Sixteen of these press service wires onto copper bars in each meter adapter, so plan for 160,000 a year. The thread is 1/2-20 UNF, in an aluminium clamp body from z = 40 down to z = 30.2 (heights from the adapter's back).

Below the thread lies the wire, on a copper edge at z = 16. The thickest wire is 13.4 mm, so the tip works anywhere between z = 16 and z = 29.4, and must back out above z = 30.2 to let a wire in. It mustn't cut the strands.

Fitters use a 3/16 inch hex key at 13.6 N·m, or a flat screwdriver for running it down. Each screw turns inside a plastic guard tube, 13.3 mm in bore, that ends at z = 50; the screw must stay below that on the thickest wire. The room is dry.

The length follows from the two ends of the travel. On the thickest wire the tip is at z = 29.4 and the top must stay under 50, so 20.6 mm is the most. With the tip right down at z = 16, some thread must still be in the clamp. At 19 mm the top stays at 48.4, and about 4 mm of thread remains engaged at the bottom.

A flat point 6 mm across presses the strands without cutting them. A 4.5 mm cone leads from it to the thread.

There is no head, so the screw passes through the guard tube. The 4.8 mm hex socket is 6 mm deep for the full torque, and a slot 1.6 mm wide and 2 mm deep takes a screwdriver.

At this number I cold-head 23MnB4, roll the thread and harden the screw so that the socket keeps its corners. Zinc plating is enough in a dry room.

The part in CadQuery (millimetres):

```python
"""Set screw, point down. Z = 0 is its tip, not the adapter's back."""

import math

import cadquery as cq

SET_D = 12.7
SET_CHAMFER = 0.8
SET_L, SET_TIP, SET_CONE = 19, 6, 4.5  # the head stays inside its guard tube on the largest wire
SET_HEX, SET_HEX_DEEP, SET_SLOT, SET_SLOT_DEEP = 4.8, 6, 1.6, 2

top = cq.Workplane("XY", origin=(0, 0, SET_L))

screw = (
    cq.Workplane("XZ")
    .polyline([(0, 0), (SET_TIP / 2, 0), (SET_D / 2, SET_CONE), (SET_D / 2, SET_L), (0, SET_L)])
    .close()
    .revolve(360, (0, 0, 0), (0, 1, 0))
    .faces(">Z")
    .edges()
    .chamfer(SET_CHAMFER)
    # hex socket, sized across flats
    .copyWorkplane(top)
    .polygon(6, SET_HEX / math.cos(math.radians(30)))
    .cutBlind(-SET_HEX_DEEP)
    # screwdriver slot, right across the head
    .copyWorkplane(top)
    .rect(2 * SET_D, SET_SLOT)
    .cutBlind(-SET_SLOT_DEEP)
)

result = screw
```
